A thin sheet housing, 576 mm wide, carries a petrol engine in its middle and hangs from lugs at 240 mm each side of the centre line. It needs a stiffener across its top, one ahead of the engine and one behind.

Heights are from the housing's top face:
- up to 45 mm is free in the middle, under the engine's parts;
- from 240 to 255 mm out, lift cranks pass 20 mm above the face;
- beyond 260 mm, frame rails come down to 11.5 mm at full lift.

The engine's mounting plate, 4 mm thick, butts against the stiffener. The hung mass is 40 kg; allow for 3 g, shared by two stiffeners. Vibration is constant. 400 a year.

Bending is greatest in the middle, and the ends have almost no headroom, so the piece is a flat plate on edge that tapers outward. I cut it from 4 mm S235 and weld it to the housing and to the engine plate.

Each stiffener takes 590 N. Over the 480 mm between lugs that is 590 × 0.48 / 4 = 71 N m. At 36 mm high, the plate alone has 4 × 36² / 6 = 864 mm³, so by itself it would see 82 MPa. That is too much for a weld under constant vibration, where I stay below 50 MPa. But the housing's sheet, 2.5 mm thick, is welded along its foot and bends with it. With a strip of sheet 50 mm wide, the section has 40 400 mm⁴ about an axis 9 mm above the housing's top face. The welds at that face then see 71 000 × 9 / 40 400 = 16 MPa, and the plain upper edge, 27 mm from the axis, sees 47 MPa. Both are low enough.

The full height runs 116 mm each side of the centre, then slopes to 8 mm at 260 mm, where the rails begin, and to 6 mm at the ends. That leaves 3.5 mm under the rails at full lift. At 560 mm overall it reaches almost to the housing's side walls, which stiffen its ends.

CAD program (CadQuery, mm):

```python
"""Deck rib. Carries the engine plate to the deck's side walls; its low ends pass under the cranks and the rails."""

import cadquery as cq

PLATE_T = 4
RIB_HALF = 280
RIB_H = 36
RIB_END_H = 6

half = [(RIB_HALF, 0), (RIB_HALF, RIB_END_H), (RIB_HALF - 20, RIB_END_H + 2), (120, RIB_H)]

result = (
    cq.Workplane("XY")
    .polyline(half + [(-x, y) for x, y in half[::-1]])
    .close()
    .extrude(PLATE_T / 2, both=True)
    .edges("|Z and >Y")
    .fillet(40)
)
```
